In a gait trainer's base, a sleeved cable bundle 15 mm across passes through a round-ended slot, 66 by 23 mm, cut in a 6.35 mm aluminium deck, and this part keeps the cables off the slot's edge. It is glued to the slot's wall, flush with the deck's underside; nothing else holds it there. A column foot stands flat on the deck above it, with its own round-ended opening of 60 by 17 mm on the same centre, and must not be held off the deck. The cables lie still, the place is dry and indoors, and 60 are needed a year.

The job is to put something soft between cable and cut metal without narrowing the way through. Rubber does that, and a flat ring can be laser-cut from sheet with no mould, which suits 60 a year.

The outside follows the deck's slot, 66 by 23 mm. The opening is 60 by 17 mm, flush with the one in the column foot, so that plugs and cables meet no step. That leaves a wall of 3 mm all round, and the 15 mm bundle still has 2 mm to spare across the slot.

The ring is 6 mm high in a 6.35 mm deck. It stays 0.35 mm below the top face, so the column foot seats on metal and not on rubber.

The part in FreeCAD (millimetres):

```python
"""Edge guard."""

import FreeCAD as App
import Part
from FreeCAD import Vector

DUCT_W = 17
DUCT_L = 60
DUCT_GUARD = 3


def slot(centre, length, width):
    x, y = centre
    r = width / 2
    h = length / 2 - r
    a = Vector(x + r, y - h, 0)
    b = Vector(x + r, y + h, 0)
    c = Vector(x - r, y + h, 0)
    d = Vector(x - r, y - h, 0)
    edges = [
        Part.LineSegment(a, b).toShape(),
        Part.Arc(b, Vector(x, y + h + r, 0), c).toShape(),
        Part.LineSegment(c, d).toShape(),
        Part.Arc(d, Vector(x, y - h - r, 0), a).toShape(),
    ]
    return Part.Face(Part.Wire(edges))


def pad(sketch, start, end):
    """Extrudes a sketch between two heights over a plane."""
    return sketch.translated(Vector(0, 0, start)).extrude(Vector(0, 0, end - start))


part = pad(slot((0, 0), DUCT_L + 2 * DUCT_GUARD, DUCT_W + 2 * DUCT_GUARD), 0, 6)
part = part.cut(pad(slot((0, 0), DUCT_L, DUCT_W), 0, 6))

result = part
Part.show(result)
```
